- The bed is the sliding floor of a heater lift in a benchtop laboratory instrument. Datum: on its top face, over the rail's centre line and 16 behind the upright's foot; x forward, y right, mm.
- Below: a rail carriage centred at (85, 0), its top 16 above the base plate, with M4 threads 35 × 45 apart.
- Above: an upright's foot at x 16 to 26, M5 threads at (21, ±20); a heat sink at x 137 to 211, y ±55, M4 threads at (174, ±51), whose open fins need a floor; a belt clamp with its face at y = 62, M4 threads at (72, 54) and (98, 54).
- The lift motor, 42 square and 74 long, hangs at (34, -55) from a mount 52 above the bed, held at x = 0 and 68.
- The lift screw can push 470 N; the load resists at x = 172.
- Travel 92 mm; 150 a year.

Everything on this slide stands on one level, so a flat plate does the job. It is laser-cut from 8 mm 6061-T6; the small holes are made in a jig, and it is anodised.

The motor is longer than its mount is high, so it passes through a 45 mm square window with 1.5 mm clear all round. It ends 22 mm below the top face, 2 mm above the base.

The lift's push and the load's resistance form a couple of 470 × (172 - 34) = 65 N·m at the upright's foot. Beside the window 103 mm of plate remains, so the stress is 65,000 / (103 × 8² / 6) = 59 MPa, well within the alloy's strength.

The plate is 221 × 148 mm. It stays solid under the heat sink and closes its fins into air ducts. The right edge lies at y = 62, flush with the clamp's belt face. The motor mount's two M4 threads go right through the plate.

The part in FreeCAD (millimetres):

```python
"""Module bed."""

import FreeCAD as App
import Part
from FreeCAD import Vector

PLATE = 8
WALL = 10
RAIL_HEIGHT = 16
COLUMN_X = (RAIL_HEIGHT, RAIL_HEIGHT + WALL)
LIFT_SCREW = (34, -55)
CARRIER = (110, 74)
CARRIER_X = 172
BED_CARRIAGE_X = 85
BED_EDGE = 62
SINK_X = CARRIER_X + 2
CLEAR = {3: 3.4, 4: 4.5, 5: 5.5, 6: 6.6}


def grid(du, dv, at=(0, 0), nu=2, nv=2):
    return [(at[0] + du * (i - (nu - 1) / 2), at[1] + dv * (j - (nv - 1) / 2)) for i in range(nu if du else 1) for j in range(nv if dv else 1)]


MOUNT_SCREWS = grid(68, 0)
CARRIAGE_SCREWS = grid(35, 45)
BELT_BLOCK_SCREWS = grid(26, 0, (0, -8))
COLUMN_SCREWS = grid(0, 40, (sum(COLUMN_X) / 2, 0))
SINK_SCREWS = grid(0, 102)


def span(u0, u1, v0, v1, r):
    """A rectangle between its edges, as thick as the plate."""
    box = Part.makeBox(u1 - u0, v1 - v0, PLATE, Vector(u0, v0, -PLATE))
    return box.makeFillet(r, [e for e in box.Edges if e.BoundBox.ZLength > PLATE / 2])


def holes(x, y, points, d):
    return [Part.makeCylinder(d / 2, PLATE, Vector(x + u, y + v, -PLATE)) for u, v in points]


plate = span(-10, SINK_X + CARRIER[1] / 2, -86, BED_EDGE, 5)
x, y = LIFT_SCREW
cuts = [span(x - 45 / 2, x + 45 / 2, y - 45 / 2, y + 45 / 2, 3)]
for x, y, points in ((BED_CARRIAGE_X, 0, CARRIAGE_SCREWS), (BED_CARRIAGE_X, BED_EDGE, BELT_BLOCK_SCREWS), (SINK_X, 0, SINK_SCREWS)):
    cuts += holes(x, y, points, CLEAR[4])
cuts += holes(0, 0, COLUMN_SCREWS, CLEAR[5])
cuts += holes(*LIFT_SCREW, MOUNT_SCREWS, 4)

result = plate.cut(cuts)
Part.show(result)
```
